- Ends the downward travel of a robot's sprung wheel carrier softly, when the robot is lifted or a wheel drops into a hole.
- Sits on the chassis plate (z = 0), round an upright 12 mm guide rod.
- The carrier's aluminium slider comes down on it. The slider's underside is at z = 14 in mid-travel and must be stopped after falling 10 mm. It has a 16 mm bore round the rod and is 36 mm wide. From 3 mm above its underside, a sealed and greased ball bush in it runs on the rod.
- An opening in the chassis has its nearest corner 17 mm from the rod's axis.
- Load: 38 N at rest, from springs and the wheel's weight, with knocks above that.
- Inside the base, dry, at room temperature.
- Quantity: 4,000 a year.

The slider may fall 10 of its 14 mm, so the stop is 4 mm thick. A flat ring of that height can be die cut from natural rubber sheet, with no mould. Natural rubber takes knocks well, and no sunlight reaches it here. But oil from the ball bush's grease can creep down the rod to the ring, and mineral oil swells and softens natural rubber. Before the ring is made, the sheet must be changed to nitrile rubber, also 4 mm thick, which is die cut in the same way.

The bore is 12.2 mm, which slips over the rod and keeps the ring centred. The outside is 24 mm, well inside the corner of the chassis opening. Because the slider has a 16 mm bore, it only touches the ring between 16 and 24 mm, which is 251 mm². At 38 N that is 0.15 MPa, so the rubber hardly sinks at rest and has its thickness left for knocks.

The part in build123d (millimetres):

```python
"""Buffer washer."""

from build123d import *

GUIDE_D = 12
BUFFER_H = 4
UP = (0, 0, 1)
FORWARD = (0, -1, 0)
X_PLUS = (1, 0, 0)


def turned(profile, at=(0, 0), mode=Mode.ADD):
    """Revolves (radius, z) corners about the upright through at."""
    with BuildSketch(Plane((*at, 0), x_dir=X_PLUS, z_dir=FORWARD)) as section:
        Polygon(*profile, align=None)
    revolve(section.sketch, Axis((*at, 0), UP), mode=mode)


def ring(inner, outer, z0, z1, at=(0, 0), mode=Mode.ADD):
    turned([(inner / 2, z0), (outer / 2, z0), (outer / 2, z1), (inner / 2, z1)], at, mode)


with BuildPart() as washer:
    ring(GUIDE_D + 0.2, 24, 0, BUFFER_H)

result = washer.part
```
